The work lamp in our grinding machine hangs under a steel roof beam, and I need the piece that carries it at each end. The beam's underside is 50.8 mm wide. The lamp's axis lies 182 mm below it, under the beam's middle. Each lamp end is a flat disc 72 mm across with an M12 thread in its centre. A star knob with a 17 mm long stud and a 26 mm hub clamps the lamp from outside, and loosened it lets the lamp turn about its axis. The lamp weighs 1.4 kg, and someone may pull on it along its axis with 100 N, in the worst case all on one end. Oil mist is everywhere. We need 80 a year.

A flat strip does this, so I laser-cut it from 6.35 mm S235 plate, weld it to the beam and paint it with the frame. It is as wide as the beam, 50.8 mm.

The pull along the lamp bends it across its thin side: 100 N · 182 mm over 50.8 · 6.35²/6 = 341 mm³ gives 53 MPa, which is low for this steel. The thickness also leaves 10.6 mm of the knob's stud in the lamp, nearly one diameter.

The hole is 13.5 mm, so the M12 stud passes freely and the lamp can be turned before it is clamped. From the hole's centre the strip runs on for 30 mm and ends in corners of radius 12, which keeps it inside the outline of the 72 mm lamp end.

The model, in OpenSCAD:

```openscad
// Lamp hanger. The origin lies on the lamp's axis, in the middle of the plate's thickness; x runs along the lamp, z up to the beam's underside.

$fn = 96;

CLEARANCE_12 = 13.5;
SHEET = 2.28;
TOP = 2170;
ROOF_BEAM_Y = 1110;
TUBE = 50.8;
INSIDE_TOP = TOP - SHEET;
LAMP_AT = [-455, ROOF_BEAM_Y + TUBE / 2, 1935];
TOP_Z = [INSIDE_TOP - TUBE, INSIDE_TOP];

thickness = 6.35;
bottom = -30;
corner_r = 12;

module outline() {
    top = TOP_Z[0] - LAMP_AT[2];
    hull() {
        for (side = [-1, 1])
            translate([side * (TUBE / 2 - corner_r), bottom + corner_r])
                circle(r = corner_r);
        translate([-TUBE / 2, 0])
            square([TUBE, top]);
    }
}

module lamp_hanger() {
    rotate([90, 0, 90])
        linear_extrude(height = thickness, center = true)
            difference() {
                outline();
                circle(d = CLEARANCE_12);
            }
}

lamp_hanger();
```
